The lower face of a needle drive closes a sample compartment kept near 4 °C, and this part insulates one bay of it. Measure across from the plain edge of the metal plate that carries it, and along from the middle of one tongue. The plate is flat from 0 to 77.5 mm across. Tongues at 0 and 82 mm along continue it to 100 mm, tapering from 9 to 7.5 mm wide. The insulation must also reach 100 mm across, to cover the host's bar, but stay 7 mm clear of each tongue and leave a bare strip at least 9 mm wide on the plate in line with it. There is 4 mm of room under the plate, and some solvent vapour. It carries no load; 2400 are needed a year.

The job is to insulate and stay put, so I take 3 mm closed-cell polyethylene foam, which doesn't soak up condensate or swell in a little solvent vapour, with an acrylic adhesive back, since a rubber-based one softens sooner in the vapour. It is a flat outline, and a steel-rule die cuts it in one stroke.

On the plate the panel starts 4.5 mm from the tongue's middle, so two neighbours leave the 9 mm strip. That strip widens to 14 mm at the plain edge. Past the plate the panel steps back to 11.5 mm from the tongue's middle. The tongue is 4.5 mm to each side there, which leaves the 7 mm asked for, and 8.25 mm at the tip.

The last 22.5 mm is a free lip with none of the plate behind it; foam this light holds itself up. The outline is symmetrical about the middle of the bay. Corners have a 0.5 mm radius.

The model, in FreeCAD:

```python
"""Foam panel."""

import FreeCAD as App
import Part
from FreeCAD import Vector

COVER_W = 100
PLATE_W = 77.5
FOAM_T = 3
BAY = 82
GAP_AT_EDGE, GAP_AT_ROOT, NOTCH_AT_ROOT, NOTCH_AT_TIP = 14, 9, 23, 24
RELIEF_W = 3
RELIEF_UP = 17.5


def outline(*corners):
    """A face through corners (u, v)."""
    points = [Vector(u, v, 0) for u, v in corners]
    return Part.Face(Part.makePolygon(points + points[:1]))


def panel_outline(stepped=False):
    lower = [(PLATE_W, GAP_AT_ROOT / 2), (PLATE_W, NOTCH_AT_ROOT / 2), (COVER_W, NOTCH_AT_TIP / 2)]
    start = [(0, RELIEF_UP), (RELIEF_W, RELIEF_UP), (RELIEF_W, GAP_AT_EDGE / 2)] if stepped else [(0, GAP_AT_EDGE / 2)]
    return [*start, *lower, *[(u, BAY - v) for u, v in lower[::-1]], (0, BAY - GAP_AT_EDGE / 2)]


stepped = False

panel = outline(*panel_outline(stepped)).extrude(Vector(0, 0, FOAM_T))
upright = [e for e in panel.Edges if e.BoundBox.ZLength > FOAM_T / 2]
panel = panel.makeFillet(0.5, upright)

result = panel
Part.show(result)
```
